Design the hub that joins a robot's forearm to the roll drive in its elbow, 800 a year. Zero is the face of the drive's torque sensor, plus toward the forearm. The sensor is Ø94 mm and has, on an 87 mm circle, twelve M3 threads and, halfway between two of them, a sliding hole for a 3 mm dowel that is pressed into the hub. Cables need a Ø76 mm passage. The forearm starts at +2.5 mm with a Ø96 mm bore, 30.5 mm deep; 8 mm in from its end it has ten countersunk M5 holes and two 6 mm dowel holes, pointing inward and spaced 30°; the two dowel holes lie opposite each other, 90° round from the sensor's dowel. The fixed elbow ends at −3 mm in a flat rim from Ø99 to Ø106 mm, and this turning seam of 0.5 mm must keep out splash. The hub passes on 102 Nm of twist and about 150 Nm of bending, and its edge stays visible.

The forearm can only be fixed from the side, so the hub is a long spigot: Ø96 mm with a close fit and 30 mm deep, which takes the bending over its length. The twist is 102 / 0.048 = 2.1 kN at the spigot's surface. The two dowels alone could carry that at about 38 MPa, and the ten M5 screws help.

The M3 screws go in from the front, their heads sunk through Ø6 mm holes to leave 9 mm of metal under them. They sit halfway between the radial screws, so the two sets miss each other in a wall only 10 mm thick.

The elbow's rim is too narrow for a seal groove, so the groove lies in this ring's back face, 2.5 mm wide and deep, and the seal rubs on the elbow. Around it stands a Ø106 mm rim, 5 mm wide. The hub is turned and drilled from 6061-T6 and anodised red, since the rim shows.

The part in OpenSCAD (millimetres):

```openscad
// Red ring. The hub that joins the forearm to drive 4; its rim is the red ring.

$fn = 96;
RING_FN = 360;
eps = 0.01;

SEAM_GAP = 0.5;  // between two links
LEAD_IN = 0.5;
PILOT_PLAY = 0.04;
SPIGOT_PLAY = 0.12;
PRESS = 0.02;
SEAM_GROOVE = [2.5, 2.5];
SCREW_CLEAR = 3.4;
SCREW_HEAD = 6;
DOWEL = [3, 10];
DOWEL_AT = 90;

// drive 4 and its torque sensor
RACE_H = 18;
LENGTH = 29;
SCREWS = 12;
SENSOR_D = 94;
RIM = 10;
LINK_PCD = 87;
LINK_FLANGE = 9;
LINK_BORE = 76;
RED_RING = 5;

// where the drive sits in its link: how deep the outer race lies under the seam face, and the seal's circle
SINK = 18;
SEAL = 100.5;
PROUD = LENGTH + RIM - RACE_H - SINK;

// the spigot in the forearm's bore; ten screws and two dowels through the forearm's wall
HUB_D = 96;
HUB_L = 30;
HUB_PLACES = 12;
HUB_SCREW_AT = 8;
HUB_SCREW = [5, 12];
HUB_DOWEL = [6, 12];

RED_D = 106;
HUB_BACK = SEAM_GAP - PROUD;
HUB_FRONT = HUB_BACK + RED_RING + HUB_L;
HUB_DOWEL_DEPTH = DOWEL[1] / 2 + 1;

function polar(r, angle) = [r * cos(angle), r * sin(angle)];

// Points of a bolt circle; the first lies half a pitch from +X.
function circle_of(pcd, count) = [for (k = [0 : count - 1]) polar(pcd / 2, (k + 0.5) * 360 / count)];

function flat(p) = [p[0], p[1]];

// A half section [r, z]; a third number breaks that corner with a chamfer.
function broken(points) =
    let (n = len(points))
    [for (i = [0 : n - 1])
        let (here = flat(points[i]))
        each len(points[i]) < 3 ? [here] :
            [for (step = [n - 1, 1])
                let (other = flat(points[(i + step) % n]))
                here + (other - here) * points[i][2] / norm(other - here)]];

// Revolves a half section about z.
module turned(points) {
    rotate_extrude($fn = RING_FN)
        polygon(broken(points));
}

module ring(inside, outside, z0, z1) {
    turned([[inside / 2, z0], [outside / 2, z0], [outside / 2, z1], [inside / 2, z1]]);
}

module drilled(points, d, z0, z1) {
    for (p = points)
        translate([p[0], p[1], z0])
            cylinder(d = d, h = z1 - z0);
}

module seal_groove() {
    width = SEAM_GROOVE[0];
    depth = SEAM_GROOVE[1];
    ring(SEAL - width, SEAL + width, HUB_BACK - 1, HUB_BACK + depth);
}

// A hole through the spigot's wall, square to its axis.
module radial_hole(angle, d, depth) {
    translate([0, 0, HUB_BACK + RED_RING + HUB_SCREW_AT])
        rotate([0, 90, angle])
            translate([0, 0, HUB_D / 2 - depth])
                cylinder(d = d, h = depth + 1);
}

module red_ring_body() {
    bore = LINK_BORE / 2;
    pilot = (SENSOR_D + SPIGOT_PLAY) / 2;
    spigot = (HUB_D - PILOT_PLAY) / 2;
    turned([
        [bore, 0, LEAD_IN],
        [bore, HUB_FRONT, LEAD_IN],
        [spigot, HUB_FRONT, LEAD_IN],
        [spigot, HUB_BACK + RED_RING],
        [RED_D / 2, HUB_BACK + RED_RING, 0.3],
        [RED_D / 2, HUB_BACK, 0.3],
        [pilot, HUB_BACK, LEAD_IN],
        [pilot, 0]
    ]);
}

difference() {
    red_ring_body();
    seal_groove();

    // screws and dowel to the torque sensor
    drilled(circle_of(LINK_PCD, SCREWS), SCREW_CLEAR, -eps, HUB_FRONT);
    drilled(circle_of(LINK_PCD, SCREWS), SCREW_HEAD, LINK_FLANGE, HUB_FRONT + eps);
    drilled([polar(LINK_PCD / 2, DOWEL_AT)], DOWEL[0] - PRESS, -eps, HUB_DOWEL_DEPTH);

    // radial screws, and a dowel at every half turn
    for (k = [0 : HUB_PLACES - 1])
        if (k % (HUB_PLACES / 2) == 0)
            radial_hole(k * 360 / HUB_PLACES, HUB_DOWEL[0] - PRESS, HUB_DOWEL[1]);
        else
            radial_hole(k * 360 / HUB_PLACES, HUB_SCREW[0], HUB_SCREW[1]);
}
```
